A screen turns between landscape and portrait about this pivot, which holds a nylon hub to a steel plate on the screen's back. Let z = 0 be the plate's front face.

The plate is 2 mm thick with a 5.2 mm hole, and has 3.5 mm of free depth behind it before the screen. On its front lie, in order, the hub's floor (2.5 mm thick, bore 8.2 mm), a steel washer (1 mm, bore 8.1 mm) and two disc springs (bore 8.2 mm, 16 mm across). The springs must be held at 1.5 mm together, where they press with 380 N and give the right drag. That height may not depend on the assembler's care, and must not change as the screen is turned.

A latch strip lies over the joint from z = 7, with an 11.8 mm hole. The screen weighs up to 8 kg. 100,000 a year, never taken apart.

A screw here could be overtightened or work loose, so the pivot is a shoulder rivet. The shoulder is 8 mm across and 2.5 + 1 + 1.5 = 5 mm long. It seats on the plate and fixes the springs' height, however hard the rivet is set.

Below it a 5 mm tenon passes through the plate and is spun over behind, to a head 7.5 mm across and 1.5 mm high, well within the 3.5 mm free. The springs load the tenon with only 380 N / 19.6 mm² = 19 MPa.

The front head is 11 mm across, enough to cover the inner edge of the top spring, and 1.3 mm high. It ends at z = 6.3, below the latch strip, and would pass through the strip's hole if that flexes down.

Soft cold-heading steel C10C suits both the heading and the spinning. The rivet is zinc plated before it is set.

The model, in OpenSCAD:

```openscad
// Rivet. A shoulder rivet: the shoulder seats on the plate and fixes the springs' height. z = 0 is under its head; the blank has a longer tenon.

$fn = 96;

hub_floor = 2.5;
plate_t = 2;
hub_washer_t = 1;
rivet_d = 8;
rivet_head = [11, 1.3];  // heads: across and high
tenon_d = 5;
tenon_head = [7.5, 1.5];
hub_discs = [8.2, 16, 0.6, 0.75, 2];  // pressed 0.6 in all: 380 N
hub_stack = hub_discs[3] * hub_discs[4];
rivet_shoulder = hub_floor + hub_washer_t + hub_stack;

set_head = true;

head_d = rivet_head[0];
head_h = rivet_head[1];
d = tenon_head[0];
h = tenon_head[1];
r = tenon_d / 2;
foot = -rivet_shoulder - plate_t;
tail = foot - h * pow(d / tenon_d, 2);
end = set_head
    ? [[0, foot - h], [d / 2, foot - h], [d / 2, foot], [r, foot]]
    : [[0, tail], [r, tail]];

rotate_extrude()
    polygon(concat(end, [
        [r, -rivet_shoulder],
        [rivet_d / 2, -rivet_shoulder],
        [rivet_d / 2, 0],
        [head_d / 2, 0],
        [head_d / 2, head_h],
        [0, head_h],
    ]));
```
